- Central body of a hobby servo, carrying motor, sensor, board, gear pins and the output's lower bearing. 200,000 a year.
- Datum, mm: output axis; Z from the base, X toward the motor.
- Covers meet it at Z 6.2, outline 40.6×20.2, and Z 27.5, outline 40.2×19.8, both about X 10.2. Screws, 2 mm, pass at X −7.8 and 28.2, Y ±7.8.
- Top cover holds the upper bearing; wall 0.9.
- Bottom cover's lips enter at Z 6.2: 0.85 thick, 0.9 high, 0.95 in from the outline.
- Motor: 16×17, axis X 20.5, face Z 20.5, boss 4.5×1.4, threads at Y ±5.5, pinion 3.84 to Z 25.
- First gear: 15.4 diameter, X 11.5, underside Z 23.2.
- Second gear: X 20.5, hollow 7.2 wide, Z 24.5 to 29.2.
- Pins, 1.5: feet at X 11.5, Z 21.2; X 20.5, Z 27.2.
- Sensor: 13×6, face Z 21.4, X 0, 3.5 shaft upward; key 1.2×2, 1 high, at X −5; two 2×6 screws, whose 6 mm washer heads hold its back.
- Output gear: 6.2 bore, Z 25.4 to 28; teeth 17.35 across, from Z 26.8 up; 67 N sideways.
- Board: back Z 9.8, 1.5 holes at X 11.5, Y ±6.

The motor, sensor, gear pins and output's lower bearing all hang on one deck, 1.3 mm thick at Z 21.4 to 22.7. The piece is injection moulded in glass-filled nylon, for stiffness in thin walls, and cored from both ends so that the two mould halves meet in the deck's holes.

A hood covers the motor pinion and is open toward the first gear. Its roof carries the second gear's pin, inside that gear's hollow. Both pin sockets are 1.485 mm, a light press. The output gear turns on a hollow 6.14 mm boss, with 0.06 mm of play, and the sensor's shaft passes through it.

Six crush ribs centre the sensor in its pocket. The motor's boss is a push fit in a 4.48 mm bore. Below the deck, a partition and ribs back the board, and two ribbed pegs hold it. Lips at the upper seam stand 0.02 mm inside the top cover's wall, because that cover holds the output's other bearing.

The model, in build123d:

```python
"""Middle case."""

from collections import namedtuple
from math import cos, radians, sin, tan
from build123d import *

DRAFT = 0.5
SLOPE = tan(radians(DRAFT))
LEAD_IN = 0.3
INNER_R = 0.35
SEAT_PLAY = 0.2
FACE_GAP = 0.3
PUSH_FIT = 0.02
CRUSH_R, CRUSH = 0.3, 0.05  # crush ribs, and how far each stands into what it grips
CASE_L, CASE_W, CASE_R = 40.6, 20.2, 0.9
CABLE_END = -CASE_W / 2
CASE_X = CABLE_END + CASE_L / 2
SCREW_L, SCREW_W = 36, 15.6
SCREWS = [(CASE_X + i * SCREW_L / 2, j * SCREW_W / 2) for i in (-1, 1) for j in (-1, 1)]
SCREW_HOLE = 2.2
PILOT_HOLE = 1.7
LOWER_SEAM = 6.2
UPPER_SEAM = 27.5
RIB_T = 0.9
RIB_H = 1.3
COVER_WALL = 0.9
SEAM_BEVEL = 0.1
WALL, COLUMN_R, DECK_Z, DECK_T, WEB_T = 1.2, 2.1, 22.7, 1.3, 1.1
LIP_T = 0.85
LIP_H = 0.9
LIP_L = 30
LIP_W = 10.8
COVER_PLAY = 0.02  # the upper lips centre the top cover, and with it the bush
RELIEF_D, END_BREAK, SIDE_BREAK = 17.9, 7.8, 10  # where tray and lips give way to the output gear
UNDER_DECK = DECK_Z - DECK_T
SCREW_WAIST = (LOWER_SEAM + UPPER_SEAM) / 2
Mesh = namedtuple("Mesh", "module pinion wheel pressure_angle shift face thicker")
MESHES = [
    Mesh(0.3, 10, 50, 20, 0.4, 1, (0, -0.2)),
    Mesh(0.3, 12, 48, 25, 0.2, 2, (0, -0.15)),
    Mesh(0.4, 10, 35, 25, 0.2, 3.9, (0.05, -0.15)),
    Mesh(0.5, 13, 33, 25, 0.15, 4.7, (-0.1, 0.02)),
]
MIDDLE_X = MESHES[3].module * (MESHES[3].pinion + MESHES[3].wheel) / 2
MOTOR_X = MIDDLE_X + MESHES[0].module * (MESHES[0].pinion + MESHES[0].wheel) / 2
GEAR1_Z = DECK_Z + 0.5
GEAR2_Z = GEAR1_Z + MESHES[0].face + FACE_GAP
GEAR3_Z = GEAR2_Z + MESHES[1].face + FACE_GAP
PINION_Z, PINION_H = GEAR1_Z - 0.6, 2.4
HAT_DEPTH = 4.7
TUNNEL_D, TUNNEL_Z, TUNNEL_T, TUNNEL_FLAT = 6.6, PINION_Z + PINION_H + FACE_GAP, 1, 1  # hood over the motor pinion
PIN_D = 1.5
LONG_PIN = 16
SHORT_PIN = 10
PIN_TOP = 37.2
PIN_BOSS_D = 3.6
DECK_SOCKET = PIN_D - 0.015
SKIRT_H = 1.4
OUTPUT_Z = GEAR3_Z - SKIRT_H
SKIRT_BORE, SKIRT_PLAY, SKIRT_DEPTH, DECK_BOSS_BORE = 6.2, 0.06, 2.6, 4  # the play leaves the nylon boss room to swell
DECK_BOSS_D, DECK_BOSS_Z = SKIRT_BORE - SKIRT_PLAY, OUTPUT_Z + SKIRT_DEPTH
MOTOR_Z = DECK_Z - 2.2
MOTOR_BOSS = 4.5
MOTOR_SCREWS = 11
MOTOR_SCREW_D = 1.6
TUNNEL_BORE = MOTOR_BOSS - PUSH_FIT
POT_D = 13
POT_H = 6
POT_RING_D = 15.4
POT_RIBS = 6
POT_KEY_X = -5
POT_KEY = (1.2, 2)
POT_SCREW_R, POT_SCREW_ANGLE, POT_SCREW_L, POT_BOSS_D, POT_HEEL = 8.5, 40, 6, 4.4, 0.2
POT_BACK = UNDER_DECK - POT_H
BOARD_T = 0.8
BOARD_Z = 9
BOARD_BACK = BOARD_Z + BOARD_T
BOARD_POSTS = (0, MIDDLE_X)
PEGS, PEG_HOLE, PEG_L, PEG_RIBS, PEG_BOSS_D = [(MIDDLE_X, 6 * k) for k in (-1, 1)], 1.5, 1.6, 4, 2.6
SOLDER_ROOM = (8, 2)


def level(z, x=0, y=0):
    return Plane(origin=(x, y, z))


def polar(r, angle):
    return r * cos(radians(angle)), r * sin(radians(angle))


def inset_at(z):
    """How far the drafted outside of the case has drawn in above the lower seam."""
    return (z - LOWER_SEAM) * SLOPE


SEAM_INSET = inset_at(UPPER_SEAM)
POT_SCREWS = [polar(POT_SCREW_R, side * POT_SCREW_ANGLE) for side in (-1, 1)]


def disc(d, z, x=0, y=0):
    with BuildSketch(level(z, x, y)) as sketch:
        Circle(d / 2)
    return sketch.sketch


def slab(length, width, z, x=0, y=0):
    with BuildSketch(level(z, x, y)) as sketch:
        Rectangle(length, width)
    return sketch.sketch


def drafted(outline, height, angle=DRAFT, radius=0.0):
    """The outline extruded up (or down, if height is negative), drawing in by the draft angle; radius rounds its far end."""
    solids = []
    for face in outline.faces():
        with BuildPart() as body:
            extrude(face, abs(height), dir=(0, 0, height))
            draft(body.faces().filter_by(Plane.XY, reverse=True), Plane(origin=face.center(), z_dir=(0, 0, height)), angle)
            if radius:
                fillet(body.faces().sort_by(Axis.Z)[-1 if height > 0 else 0].edges(), radius)
        solids.append(body.solid())
    return solids


def turned(*outline):
    """A round body about Z from (diameter, z) points, closed along the axis."""
    points = [(0, outline[0][1]), *((d / 2, z) for d, z in outline), (0, outline[-1][1])]
    with BuildPart() as body:
        with BuildSketch(Plane.XZ):
            Polygon(*points, align=None)
        revolve(axis=Axis.Z)
    return body.part


def bore(d, mouth, floor, x=0, y=0, draft=0.0):
    """A hole along Z with a lead-in chamfer at its mouth."""
    way = 1 if floor > mouth else -1
    narrow = d - 2 * abs(floor - mouth) * tan(radians(draft))
    return Pos(x, y) * turned((d + 2 * LEAD_IN, mouth), (d, mouth + way * LEAD_IN), (narrow, floor))


def crush_rib(start, end):
    """A thin round rib along Z, with a lead-in at its start."""
    return turned((CRUSH_R, start), (2 * CRUSH_R, start + 2 * LEAD_IN), (2 * CRUSH_R, end))


def case_outline(z, inset=0.0, corner=CASE_R):
    with BuildSketch(level(z, CASE_X)) as sketch:
        RectangleRounded(CASE_L - 2 * inset, CASE_W - 2 * inset, corner)
    return sketch.sketch


def room_outline(z, inset, column):
    """The case's outline less a round-cornered square at each of the four screws."""
    with BuildSketch(level(z, CASE_X)) as sketch:
        Rectangle(CASE_L - 2 * inset, CASE_W - 2 * inset)
        with GridLocations(SCREW_L + 2 * column, SCREW_W + 2 * column, 2, 2):
            RectangleRounded(4 * column, 4 * column, column, mode=Mode.SUBTRACT)
    return sketch.sketch


def lip_outline(z, inset, thickness, extra=0.0):
    """Four straight strips along the walls, between the screw columns."""
    with BuildSketch(level(z, CASE_X)) as sketch:
        with GridLocations(0, CASE_W - 2 * inset - thickness, 1, 2):
            Rectangle(LIP_L + extra, thickness)
        with GridLocations(CASE_L - 2 * inset - thickness, 0, 2, 1):
            Rectangle(thickness, LIP_W + extra)
    return sketch.sketch


def lips(z, inset):
    """The lips that locate one case piece in the next, with a lead-in on the outside."""
    with BuildPart() as strips:
        extrude(lip_outline(z, inset, LIP_T), LIP_H)
        outer = lambda e: max(abs(e.center().X - CASE_X) - CASE_L / 2, abs(e.center().Y) - CASE_W / 2) > -inset - LIP_T / 4
        chamfer(strips.edges().group_by(Axis.Z)[-1].filter_by(outer), LEAD_IN)
    return strips.part


lip_inset = SEAM_INSET + COVER_WALL + COVER_PLAY
rib_from, rib_to = (POT_D + POT_RING_D) / 4, (CASE_W - WALL) / 2
with BuildPart() as tunnel:
    # Hood over the motor pinion, open toward gear 1, with the short pin's boss on its roof
    add(drafted(disc(TUNNEL_D, DECK_Z, MOTOR_X), TUNNEL_Z + TUNNEL_T - DECK_Z))
    split(bisect_by=Plane.YZ.offset(MOTOR_X - TUNNEL_FLAT))
    add(drafted(disc(PIN_BOSS_D, TUNNEL_Z, MOTOR_X), GEAR2_Z + HAT_DEPTH - TUNNEL_Z))
with BuildPart() as pocket:
    # Ring round the potentiometer, with crush ribs that centre it; each screw's head bears on its back and on the heel of a boss
    add(drafted(disc(POT_RING_D, UNDER_DECK), -POT_H))
    for x, y in POT_SCREWS:
        add(drafted(disc(POT_BOSS_D, UNDER_DECK, x, y), -POT_H))
    add(drafted(disc(POT_D + SEAT_PLAY, UNDER_DECK), -POT_H, -DRAFT), mode=Mode.SUBTRACT)
    extrude(disc(2 * POT_SCREW_R, POT_BACK), POT_HEEL, mode=Mode.SUBTRACT)
    with PolarLocations(POT_D / 2 - CRUSH + CRUSH_R, POT_RIBS):
        add(crush_rib(POT_BACK + 2 * POT_HEEL, UNDER_DECK))
with BuildPart() as peg:
    # Peg for the board, with crush ribs
    add(drafted(disc(PEG_HOLE - SEAT_PLAY, BOARD_BACK), -PEG_L, 1, LEAD_IN))
    with PolarLocations(PEG_HOLE / 2 + CRUSH - CRUSH_R, PEG_RIBS):
        add(crush_rib(BOARD_BACK - PEG_L + LEAD_IN, BOARD_BACK))
with BuildPart() as case:
    add(drafted(case_outline(LOWER_SEAM), UPPER_SEAM - LOWER_SEAM))
    chamfer(case.faces().sort_by(Axis.Z)[-1].edges(), SEAM_BEVEL)
    # Room for motor and electronics below the deck, rebated for the bottom cover's lips
    add(drafted(room_outline(LOWER_SEAM, WALL, COLUMN_R), UNDER_DECK - LOWER_SEAM, radius=INNER_R), mode=Mode.SUBTRACT)
    extrude(lip_outline(LOWER_SEAM, LIP_T, LIP_T, 0.4), LIP_H + FACE_GAP, mode=Mode.SUBTRACT)
    # Gear tray above the deck, and the lips that locate the top cover
    add(drafted(room_outline(UPPER_SEAM, lip_inset + LIP_T, COLUMN_R), DECK_Z - UPPER_SEAM, radius=INNER_R), mode=Mode.SUBTRACT)
    add(lips(UPPER_SEAM, lip_inset))
    # Relief round the output gear's teeth
    with BuildSketch(level(UPPER_SEAM)):
        Rectangle(CASE_W, END_BREAK)
        Rectangle(SIDE_BREAK, CASE_W)
    extrude(amount=LIP_H, mode=Mode.SUBTRACT)
    extrude(disc(RELIEF_D, UPPER_SEAM), GEAR3_Z - FACE_GAP - UPPER_SEAM, mode=Mode.SUBTRACT)
    # Hollow boss that carries the output gear, with its ribs
    add(turned((DECK_BOSS_D, DECK_Z), (DECK_BOSS_D, DECK_BOSS_Z - LEAD_IN), (DECK_BOSS_D - 2 * LEAD_IN, DECK_BOSS_Z)))
    add(drafted(slab(RIB_T, CASE_W - 2 * WALL, DECK_Z), RIB_H, 1))
    # Thrust pad of gear 1 and the hood
    extrude(disc(PIN_BOSS_D, DECK_Z, MIDDLE_X), GEAR1_Z - DECK_Z)
    add(tunnel.part)
    # Partition and ribs that the board is seated on, and the two pegs that it is pressed on to
    with BuildSketch(level(UNDER_DECK), mode=Mode.PRIVATE) as webs:
        with Locations((MIDDLE_X, 0)):
            Rectangle(WEB_T, CASE_W - WALL)
        with Locations(*((BOARD_POSTS[0], side * (rib_from + rib_to) / 2) for side in (-1, 1))):
            Rectangle(WEB_T, rib_to - rib_from)
    add(drafted(webs.sketch, BOARD_BACK - UNDER_DECK))
    add(drafted(slab(2 * WEB_T, SOLDER_ROOM[0], BOARD_BACK, MIDDLE_X), SOLDER_ROOM[1], 3), mode=Mode.SUBTRACT)
    for x, y in PEGS:
        add(drafted(disc(PEG_BOSS_D, UNDER_DECK, x, y), BOARD_BACK - UNDER_DECK))
    with Locations(*PEGS):
        add(peg.part)
    # Motor seat, and the foot of the long pin's socket
    with BuildSketch(level(UNDER_DECK, MOTOR_X)):
        Circle(TUNNEL_D / 2 + 0.3)
        SlotCenterToCenter(MOTOR_SCREWS, PIN_BOSS_D, rotation=90)
        with Locations((MIDDLE_X - MOTOR_X, 0)):
            Circle(PIN_BOSS_D / 2)
    extrude(amount=MOTOR_Z - UNDER_DECK)
    add(bore(TUNNEL_BORE, MOTOR_Z, TUNNEL_Z, MOTOR_X), mode=Mode.SUBTRACT)
    for side in (-1, 1):
        extrude(disc(MOTOR_SCREW_D + 0.2, MOTOR_Z, MOTOR_X, side * MOTOR_SCREWS / 2), DECK_Z - MOTOR_Z, mode=Mode.SUBTRACT)
    # Potentiometer pocket with its snug key hole and the pilot holes of its screws
    add(pocket.part)
    extrude(slab(POT_KEY[0] + SEAT_PLAY, POT_KEY[1] + PUSH_FIT, UNDER_DECK, POT_KEY_X), DECK_T, mode=Mode.SUBTRACT)
    for x, y in POT_SCREWS:
        add(bore(PILOT_HOLE, POT_BACK, POT_BACK + POT_SCREW_L + 0.5, x, y), mode=Mode.SUBTRACT)
    add(bore(DECK_BOSS_BORE, UNDER_DECK, DECK_BOSS_Z, draft=DRAFT), mode=Mode.SUBTRACT)
    # Sockets of the two gear pins
    add(bore(DECK_SOCKET, GEAR1_Z, PIN_TOP - LONG_PIN, MIDDLE_X), mode=Mode.SUBTRACT)
    add(bore(DECK_SOCKET, GEAR2_Z + HAT_DEPTH, PIN_TOP - SHORT_PIN, MOTOR_X), mode=Mode.SUBTRACT)
    # Screw holes, cored from both ends
    mouth = SCREW_HOLE + 2 * SLOPE * (UPPER_SEAM - SCREW_WAIST)
    with Locations(*SCREWS):
        add(turned((mouth, LOWER_SEAM), (SCREW_HOLE, SCREW_WAIST), (mouth, UPPER_SEAM)), mode=Mode.SUBTRACT)

result = case.part
```
